One lever must raise and lower two adjusting screws together by 1.05 mm each way, within 36° of turn each way, to tilt both halves of a binocular. This part does it, turning in four 10 mm bores of a plastic frame whose walls lie 11.1 to 13.4 and 50.1 to 52 mm either side of the middle. Each screw has a 4.02 mm journal outside and a 3.12 mm stem inside; its collar bears at 55 mm from the middle and its inner washer at 10.9 mm. Between 13.5 and 50 mm a boss of 3.4 mm radius slides along each screw. The 2 mm lever, bored 10.5, sits outside the left wall, and an M10 x 0.5 brake nut outside the right one, over a 0.2 mm shim and a wave washer that presses with 35 N. A knock puts 195 N across one screw. Drills reach 14 diameters; 2,000 a year.

A bore 1.8 mm off centre lifts the screw by 1.8·sin 36° = 1.06 mm. I turn the shaft from 7075-T6, light and strong, and hard-anodise it against wear. The journals are 9.92 mm, for 0.08 mm of play.

Between the journals the sliding bosses need the middle of the shaft, so it is milled away to a blade about 1.6 mm thick, 0.3 mm clear of them. The screws' loads pass straight from journal to frame wall; the blade carries torque from one end to the other, and the 35 N pull of the brake's wave washer. It is soft in twist, which needs testing.

The outer bores are 4.1 mm and the inner ones 3.2, so the smaller drill passes through the larger hole. The inner bores end 44.1 mm from the shaft's end, or 13.8 diameters.

A 12 mm head at the left backs the lever, which is pressed on a knurled 10.56 mm seat. The right end takes the nut's thread.

CAD program (CadQuery, mm):

```python
"""Eccentric. It lies along z, its left end toward -z, with z = 0 in the middle of the frame; at mid-travel up is 10 degrees from +x toward -y."""

import math
import cadquery as cq

BREAK = 0.3  # broken edges
COATED = 0.08
SHELF_L = 104
BAY_MID, BAY_IN, BAY_OUT = 10.9, 13.5, 50  # faces of the journals
JOURNAL = 10
THROW = 1.8
BLADE_TURN, BLADE_GAP = 80, 3.7  # blade's place round the shaft, and its face from the screw's axis
BLADE_FACE = BLADE_GAP - THROW * math.cos(math.radians(BLADE_TURN))
OFFSET = (-THROW * math.cos(math.radians(BLADE_TURN)), -THROW * math.sin(math.radians(BLADE_TURN)))
LEVER_T = 2
LEVER_BORE = 10.5
SHIM_T = 0.2
END, HEAD_D, LEVER_SEAT = 55, 12, LEVER_BORE + 0.06  # the lever is pressed on a straight knurl against the head
LEVER_X, JOURNALS_FROM, JOURNALS_TO = -SHELF_L / 2 - LEVER_T, -SHELF_L / 2 - 0.1, SHELF_L / 2 + SHIM_T
ECCENTRIC = [(HEAD_D - 2 * BREAK, -END), (HEAD_D, BREAK - END), (HEAD_D, LEVER_X), (LEVER_SEAT, LEVER_X), (LEVER_SEAT, JOURNALS_FROM - BREAK),
             (LEVER_BORE - 0.1, JOURNALS_FROM), (JOURNAL - COATED, JOURNALS_FROM), (JOURNAL - COATED, JOURNALS_TO),
             (JOURNAL, JOURNALS_TO), (JOURNAL, END - 0.2), (JOURNAL - 0.4, END)]
BAYS = [(-BAY_OUT, -BAY_IN), (-BAY_MID, BAY_MID), (BAY_IN, BAY_OUT)]
OUTER_BORE, INNER_BORE = 4.1, 3.2  # the inner one is reamed through the outer

shaft = (
    cq.Workplane("XZ")
    .polyline([(0, -END)] + [(d / 2, z) for d, z in ECCENTRIC] + [(0, END)])
    .close()
    .revolve(360, (0, 0), (0, 1))
)

for start, end in BAYS:
    bay = cq.Workplane("XY", origin=(BLADE_FACE - JOURNAL, 0, start)).box(
        JOURNAL, 2 * JOURNAL, end - start, centered=(False, True, False)
    )
    shaft = shaft.cut(bay)

shaft = shaft.cut(cq.Workplane("XY", origin=(*OFFSET, 0)).circle(INNER_BORE / 2).extrude(2 * END, both=True))
for side in (-1, 1):
    bore = (
        cq.Workplane("XY", origin=(*OFFSET, side * END))
        .circle(OUTER_BORE / 2)
        .extrude(2 * (END - BAY_OUT), both=True)
    )
    shaft = shaft.cut(bore)

result = shaft
```
